A motor on a robot's elbow turns a reducer at the front of the forearm. This is the shaft between them. Distances are from the floor of the rear socket.

- Rear socket: 45 mm bore, 42 deep, in a gear wheel.
- Front socket: 45 mm bore, 38.5 deep, in the reducer's input, with its floor at 687.
- Both sockets have a 10 mm wide keyway, deep enough for a key that stands 2.5 mm out of the shaft.
- Another shaft, 30 mm across, runs through the middle at a different speed and must not touch.
- The shaft is pushed in from behind and must not be squeezed between the floors when it warms.
- Peak torque 44.3 N m, at up to 1,420 rpm.

The quantity is 3,000 a year.

Torque hardly matters here: 44.3 N m gives under 4 MPa in a tube of 45 × 34. The sockets fix the outside, and the inner shaft fixes the bore, with 2 mm of air all round. That leaves a 5.5 mm wall.

So the keyway decides. The usual key for a 45 mm shaft is sunk 5.5 mm and would cut right through. I take a low key, 10 × 6, sunk 3.5, which leaves 2 mm of wall. With 28 mm keys the flanks bear 1,970 N / (2.5 × 18) = 44 MPa, which C45 takes easily.

The rest is precision tube, sawn to 686 mm, so it floats by 1 mm between the floors. Such tube is drawn only to within 0.2 mm, so at 45 it could come too thin to grind. I order it at 45.4 outside and leave the middle as drawn, since nothing touches it there; the program shows it at 45. Each end is ground to 44.96, 0.04 under size, to slide into its socket. The keyways start 3 mm in from the ends.

CAD program (FreeCAD, mm):

```python
"""J4 tube, the shaft from the gear wheel to the reducer. It lies along z, front end up; z = 0 is the wrist's centre, and the rear socket's floor is at z = -1022."""

import FreeCAD as App
import Part
from FreeCAD import Vector

FOREARM_L = 1280
X = Vector(1, 0, 0)
Z = Vector(0, 0, 1)
LEAD = 0.5  # lead-in chamfer
SLIDE = 0.04
KEYS = {45: (10, 6, 3.5)}
GEARBOX_BACK = 150
SHAFTS = {"J4": (45, 34, GEARBOX_BACK + 108.5, 944.5, 28)}
SHAFT_SEATS = {"J4": (44, 40)}


def key(shaft, length, z=0):
    """A round-ended parallel key where it lies on the +x side of its shaft."""
    wide, high, sunk = KEYS[shaft]
    x, r = shaft / 2 - sunk, wide / 2
    low, top = z - length / 2 + r, z + length / 2 - r
    a, b = Vector(x, r, low), Vector(x, r, top)
    c, d = Vector(x, -r, top), Vector(x, -r, low)
    wire = Part.Wire([
        Part.LineSegment(a, b).toShape(),
        Part.Arc(b, Vector(x, 0, top + r), c).toShape(),
        Part.LineSegment(c, d).toShape(),
        Part.Arc(d, Vector(x, 0, low - r), a).toShape(),
    ])
    return Part.Face(wire).extrude(X * high)


def shaft_ends(name):
    """Where a drive shaft begins and ends, from the wrist centre."""
    return [x - FOREARM_L for x in SHAFTS[name][2:4]]


def shaft_keys(name):
    (back, front), length = shaft_ends(name), SHAFTS[name][4]
    return back + length / 2 + 3, front - length / 2 - 3


def shaft_shape(name):
    """Drawn tube, ground at both ends where hubs slide on or a seal runs."""
    (d, bore), (back, front), (rear_seat, front_seat) = SHAFTS[name][:2], shaft_ends(name), SHAFT_SEATS[name]
    r, ground = d / 2, (d - SLIDE) / 2
    points = [
        (bore / 2, back),
        (bore / 2, front),
        (ground - LEAD, front),
        (ground, front - LEAD),
        (ground, front - front_seat),
        (r, front - front_seat),
        (r, back + rear_seat),
        (ground, back + rear_seat),
        (ground, back + LEAD),
        (ground - LEAD, back),
    ]
    profile = Part.makePolygon([Vector(u, 0, v) for u, v in points + points[:1]])
    return Part.Face(profile).revolve(Vector(0, 0, 0), Z, 360)


name = "J4"

d, length = SHAFTS[name][0], SHAFTS[name][4]
keys = [key(d, length, z) for z in shaft_keys(name)]

result = shaft_shape(name).cut(keys)
Part.show(result)
```
